The installer of a hoist pendant brings his own round cable, anywhere from 8 to 22 mm in diameter, and needs an entry that he can fit to it on site with hand tools and that then keeps out rain and jets (IP65, -25 to +40 °C). The entry is put in from inside through a collar with a 35.1 mm bore, 35.5 mm long, and may reach 215 mm outward from the collar's inner face; that face is 42 mm round, with 13 mm wide lugs centred 24 mm to each side. A gland plate is drawn up to 2.3 mm from the same face, with a 28.2 mm spigot 8 mm long and a 7.4 mm boss at each lug; a separate wire carries the weight, and 30,000 entries are needed a year.

One piece has to fit every cable from 8 to 22 mm, so the bore narrows in four tapered steps: 21.5 to 18.5 mm, 17.5 to 14.5, 13.5 to 10.5 and 10 to 7. The installer cuts where the bore is a little smaller than his cable, and the rubber grips it there. Beads outside, 15 mm apart, show where the steps lie. The tip is closed by a 1.5 mm wall until it is cut.

The sleeve is pressed in chloroprene rubber round a stepped mandrel and stripped off it. It is 35 mm thick in the collar, and the largest bead measures 34 mm, so the whole length can be drawn through from inside.

A 3 mm flange stays behind on the collar's face. The gland squeezes it to 2.3 mm, or by 23%. Its edge lies 0.7 mm inside the collar's outline, which leaves the rubber room to spread, and two 7.6 mm holes let the gland's bosses through.

The model, in CadQuery:

```python
"""Sleeve. Along z, from the face of its flange to the tip."""

import math

import cadquery as cq

SPACER_R = 3.7
COLLAR_END = -181.5
COLLAR_R = 21
LUG_Y = 24
LUG_R = 6.5
SLEEVE_R, BEAD_X, BEAD_PITCH, BEAD_R, BEADS, CONE_R = 17.5, -248, 15, 1.5, 5, (15.5, 8.5)
SLEEVE_BORES, SLEEVE_MOUTH = (18.5, 14.5, 10.5, 7), (28.4, 25.4)  # cut where it grips a cable of 8 to 22 mm
SEAT_X = -146
SLEEVE_FLANGE = 3
FLANGE_SQUEEZE = 0.7
BEAD_Z = [SEAT_X - BEAD_X + BEAD_PITCH * i for i in range(BEADS)]


def turned(profile):
    """A solid of revolution about z from a closed (radius, height) profile."""
    return profile.revolve(360, (0, 0, 0), (0, 1, 0))


def collar(height, grow=0):
    lug_d = 2 * (LUG_R + grow)
    lugs = cq.Workplane("XY").slot2D(2 * LUG_Y + lug_d, lug_d).extrude(height)
    return cq.Workplane("XY").circle(COLLAR_R + grow).extrude(height).union(lugs)


def sleeve_bore():  # stepped at each bead and shut at the tip
    steps = [p for d, z in zip(SLEEVE_BORES, BEAD_Z) for p in ((d / 2 + 1.5, z + 2), (d / 2, z + BEAD_PITCH))]
    points = [(0, -SLEEVE_FLANGE), (SLEEVE_MOUTH[0] / 2, -SLEEVE_FLANGE), (SLEEVE_MOUTH[1] / 2, BEAD_Z[0]), *steps, (0, BEAD_Z[-1])]
    return turned(cq.Workplane("XZ").polyline(points).close())


def bead_edge(centre, toward):
    """Where a bead meets the line from its centre toward another point."""
    dx, dz = toward[0] - centre[0], toward[1] - centre[1]
    scale = BEAD_R / math.hypot(dx, dz)
    return centre[0] + dx * scale, centre[1] + dz * scale


tip = BEAD_Z[-1] + BEAD_R
shoulder = (SLEEVE_R, SEAT_X - COLLAR_END)
beads = [(CONE_R[0] + (CONE_R[1] - CONE_R[0]) * i / (BEADS - 1), z) for i, z in enumerate(BEAD_Z)]
corners = [shoulder, *beads, (CONE_R[1], tip)]

outline = cq.Workplane("XZ").moveTo(0, 0).lineTo(SLEEVE_R, 0).lineTo(*shoulder)
for before, bead, after in zip(corners, beads, corners[2:]):
    outline = (
        outline.lineTo(*bead_edge(bead, before))
        .threePointArc((bead[0] + BEAD_R, bead[1]), bead_edge(bead, after))
    )
body = turned(outline.lineTo(0, tip).close())

flange = (
    collar(-SLEEVE_FLANGE, -FLANGE_SQUEEZE)
    .pushPoints([(-LUG_Y, 0), (LUG_Y, 0)])
    .circle(SPACER_R + 0.1)
    .cutBlind(-SLEEVE_FLANGE)
)

result = flange.union(body).cut(sleeve_bore())
```
